Two planetary stages of 4:1 in a miniature actuator share one fixed ring, which also serves as their case; 3,000 are needed a year, greased, at 0 to 50 °C. Each stage has a 9-tooth sun and three 9-tooth planets, module 0.3, 25° flanks, shift 0.2, tip diameter 3.4 mm, 2.8 mm off the axis; measured from the front face the planets run at 1.5 to 3.1 mm and 4.4 to 6.0 mm, beside carriers of 7.7 mm. The ring slides into a 10.1 mm bore, takes a bonded cover of 9.1 × 0.3 mm in front and, up to the motor's face at 7.5 mm, a pressed-in disc of 9.23 × 1.3 mm whose lug, 5.5 mm wide, points down and keys it against 32 mN m.

A stage of 1 + z/9 = 4 needs 27 teeth. With a shift of 0.6 the ring meshes at the same 2.8 mm as the sun, so one tooth form serves both stages. It can run straight through and be broached in one pass.

For that, both end seats, 9.3 and 9.2 mm, are wider than the 9.1 mm tooth roots. The tips, at 7.9 mm, let the carriers pass with 0.1 mm all round. The ring is turned from tempered 42CrMo4, strong in thin walls: at least 0.45 mm remains behind the roots.

The outside is 10.07 mm. The disc is 0.03 mm larger than its seat and could swell the ring to 10.10 mm, which would jam in the bore. So the last 1.8 mm is turned down to 10.0 mm.

A notch 5.8 mm wide and as deep as the seat lets the lug out, which sets the ring's angle to the motor.

The model, in build123d:

```python
"""Ring gear."""

from math import acos, cos, degrees, pi, radians, sin, tan
from build123d import *

EDGE_BREAK = 0.1
STROKE, OVERTRAVEL = 16, 0.3
PLAY = 0.03
DRIVE_BORE = 10.1
CHANNEL_W = 5.8
COLLAR_T = 0.5
BUSH_L = 3
CUSHION_T = 1
COLLAR_AT = BUSH_L + CUSHION_T + OVERTRAVEL + STROKE
NUT_L = 8
LOCK_THREAD_L = 1.8
NUT_AT = COLLAR_AT + COLLAR_T
BEARING_W = 2.5
SEAT_WALL = 0.7
RETAINER_L = LOCK_THREAD_L
SEAT_AT = NUT_AT + NUT_L + OVERTRAVEL + CUSHION_T
BEARING_AT = SEAT_AT + SEAT_WALL
RETAINER_AT = BEARING_AT + 2 * BEARING_W
MODULE = 0.3
RING_TEETH = 27
PRESSURE_ANGLE, SHIFT, BACKLASH = 25, 0.2, 0.025
RING_SHIFT = 3 * SHIFT
RING_TIP, RING_ROOT = 7.9, 9.1
FACE_W = 1.6
END_FLOAT = 0.1
CARRIER_T = 1
COVER_T = 0.3
COVER_SEAT = 9.3
HUB_L = COVER_T + END_FLOAT
WASHER_T = 0.1
STAGE_L = CARRIER_T + FACE_W + 2 * END_FLOAT + WASHER_T
ADAPTER_D, ADAPTER_T = 9.2, 1.3
RIM_D, RIM_L = 10, 1.8  # turned down, since the adapter swells it
RING_AT = RETAINER_AT + RETAINER_L
OUTPUT_STAGE_AT = RING_AT + HUB_L
FIRST_STAGE_AT = OUTPUT_STAGE_AT + STAGE_L
ADAPTER_AT = FIRST_STAGE_AT + STAGE_L
MOTOR_AT = ADAPTER_AT + ADAPTER_T
RING_L = MOTOR_AT - RING_AT
BELOW = (Align.CENTER, Align.MAX)


def polar(radius, angle):
    return radius * cos(radians(angle)), radius * sin(radians(angle))


def half_section(*corners):
    """The section of a round piece, from corners given as (diameter, z)."""
    with BuildSketch(Plane.XZ) as section:
        with BuildLine():
            Polyline(*[(d / 2, z) for d, z in corners], close=True)
        make_face()
    return section.sketch


def rims(part, *places):
    """The circular edges at each (diameter, z)."""
    circles = part.edges().filter_by(GeomType.CIRCLE)
    return [e for e in circles for d, z in places if abs(2 * e.radius - d) < 1e-4 and abs(e.arc_center.Z - z) < 1e-4]


def half_tooth(teeth, shift, thinning, radius):
    """Half the angle that an involute tooth takes up at a radius."""
    pressure = radians(PRESSURE_ANGLE)
    local = acos(min(1, MODULE * teeth / 2 * cos(pressure) / radius))
    thickness = MODULE * (pi / 2 + 2 * shift * tan(pressure)) - thinning
    return degrees(thickness / (MODULE * teeth) + tan(pressure) - pressure - tan(local) + local)


def toothed_outline(teeth, shift, thinning, root_d, tip_d):
    """Involute teeth, the first on +X; below the base circle the flanks run straight to the root."""
    root, tip = root_d / 2, tip_d / 2
    start = max(root, MODULE * teeth / 2 * cos(radians(PRESSURE_ANGLE)))
    radii = [start, (start + tip) / 2, tip]

    def flank(k, side, radius):
        return polar(radius, k * 360 / teeth + side * half_tooth(teeth, shift, thinning, radius))

    with BuildSketch() as outline:
        with BuildLine():
            for k in range(teeth):
                for side in (-1, 1):
                    ThreePointArc(*[flank(k, side, r) for r in radii])
                    if start > root:
                        Line(flank(k, side, root), flank(k, side, start))
                RadiusArc(flank(k, -1, tip), flank(k, 1, tip), -tip)
                RadiusArc(flank(k, 1, root), flank(k + 1, -1, root), -root)
        make_face()
    return outline.sketch


outside, rim, seat = DRIVE_BORE - PLAY, RING_L - RIM_L, RING_L - ADAPTER_T
with BuildPart() as part:
    revolve(half_section(
        (COVER_SEAT, 0), (outside, 0), (outside, rim), (RIM_D, rim), (RIM_D, RING_L),
        (ADAPTER_D, RING_L), (ADAPTER_D, seat), (0, seat), (0, COVER_T), (COVER_SEAT, COVER_T),
    ), Axis.Z)
    chamfer(rims(part, (outside, 0), (ADAPTER_D, RING_L)), EDGE_BREAK)
    with BuildSketch(Plane.XY.offset(seat)):  # notch for the adapter's lug
        Rectangle(CHANNEL_W, outside, align=BELOW)
    extrude(amount=ADAPTER_T, mode=Mode.SUBTRACT)
    extrude(toothed_outline(RING_TEETH, RING_SHIFT, -BACKLASH, RING_TIP, RING_ROOT), amount=RING_L, mode=Mode.SUBTRACT)

result = part.part
```
